This conductor joins the two inner wires of a four-way rail terminal, used for earth and ready for a 25 A neutral, and lies on the bar that serves the outer two, 9 mm above the rail's face. From the rail's axis, its wires enter at 24.4 mm and -13.8 mm and are pressed outward with about 11 N, 14.5 mm above the rail's face, on faces at 26.1 and -15.5 mm; the spring heels, 0.8 × 0.4 mm, push back at 17.3 and -6.7 mm and reach down to a height of 8.2 mm. Right behind these faces, from 27.3 and -16.7 mm outward, stand the springs of the outer wires, with no plastic wall between up to a height of 21.55 mm, where the housing closes the gap from above; bridge tongues within 2.6 × 1 mm pass down at 3.2 and -1.9 mm, the housing is 4.4 mm deep inside, and 15,000 are needed a year.

Space between the wires decides this part. The inner clamping faces and the outer springs stand only 1.2 mm apart, too little for a conductor and a plastic wall. So the bar's own turned-up ends, 1 mm thick, part the cells. All wires of a terminal share one potential, so no insulation is needed there.

Without a wall behind them the ends must bear the springs alone. Where a notch narrows the bar to 3.25 mm, 11 N acting 5 mm above its middle cause up to 11 × 5/0.54 = 102 MPa.

The bar is punched from 4.25 × 1 mm copper strip and bent to a U. It lies flat on the lower bar and is welded to it, and both are then tinned together. Notches 1 mm deep let the spring heels hook in and pass through. Two slots of 2.6 × 1 mm let the bridges through.

The part in OpenSCAD (millimetres):

```openscad
// Inner bar.

$fn = 96;

LONG_ENTRIES = [[35.3, 1], [24.4, 1], [-13.8, -1], [-24.7, -1]];
BRIDGE_SHAFTS = [[1.2, 5.2], [-3.9, 0.1]];
CURRENT_BAR_H = 9.5;
CURRENT_BAR_T = 1;
CURRENT_BAR_Z = [0.1, 4.35];
CLAMP_FACE = 1.7;
CLAMP_TAB_H = 21.5;
CLAMP_T = 0.4;
CLAMP_LOOP = [-6, 22.5];
HEEL_LEAN = 4;
CLAMP_R = 4.5 * CLAMP_T;
CLAMP_HEEL = [
    CLAMP_LOOP[0] - CLAMP_R / cos(HEEL_LEAN) + (CLAMP_LOOP[1] - CURRENT_BAR_H - 0.6) * tan(HEEL_LEAN),
    CURRENT_BAR_H + 0.6
];
BAR_NOTCH = 1;
BRIDGE_SLOT = [2.6, 1];  // length, width
BEND_R = 0.8;            // inside radius
eps = 0.1;

function mid(span) = (span[0] + span[1]) / 2;

entries = [LONG_ENTRIES[1], LONG_ENTRIES[2]];
h = CURRENT_BAR_H;
middle = mid(CURRENT_BAR_Z);
heel = CLAMP_HEEL[0] - CLAMP_T / 2;

// A rectangle whose two lower corners are rounded.
module trough(x0, x1, y0, y1, radius) {
    hull() {
        for (x = [x0 + radius, x1 - radius])
            translate([x, y0 + radius]) circle(radius);
        translate([x0, y0 + radius]) square([x1 - x0, y1 - y0 - radius]);
    }
}

// The section of the bar with its two upright tabs.
module bent_strip() {
    x0 = entries[1][0] - CLAMP_FACE;
    x1 = entries[0][0] + CLAMP_FACE;
    difference() {
        trough(x0 - CURRENT_BAR_T, x1 + CURRENT_BAR_T, h - CURRENT_BAR_T / 2, CLAMP_TAB_H, BEND_R + CURRENT_BAR_T);
        trough(x0, x1, h + CURRENT_BAR_T / 2, CLAMP_TAB_H + eps, BEND_R);
    }
}

module notch(entry) {
    v = entry[0];
    way = entry[1];
    translate([v + way * (heel + BAR_NOTCH / 2), h, CURRENT_BAR_Z[way > 0 ? 1 : 0]])
        cube([BAR_NOTCH, 2, 2 * BAR_NOTCH], center = true);
}

module bridge_slot(shaft) {
    reach = (BRIDGE_SLOT[0] - BRIDGE_SLOT[1]) / 2;
    translate([mid(shaft), h, middle])
        rotate([90, 0, 0])
            linear_extrude(height = 2, center = true)
                hull()
                    for (x = [-reach, reach])
                        translate([x, 0]) circle(d = BRIDGE_SLOT[1]);
}

difference() {
    translate([0, 0, CURRENT_BAR_Z[0]])
        linear_extrude(height = CURRENT_BAR_Z[1] - CURRENT_BAR_Z[0])
            bent_strip();
    for (entry = entries) notch(entry);
    for (shaft = BRIDGE_SHAFTS) bridge_slot(shaft);
}
```
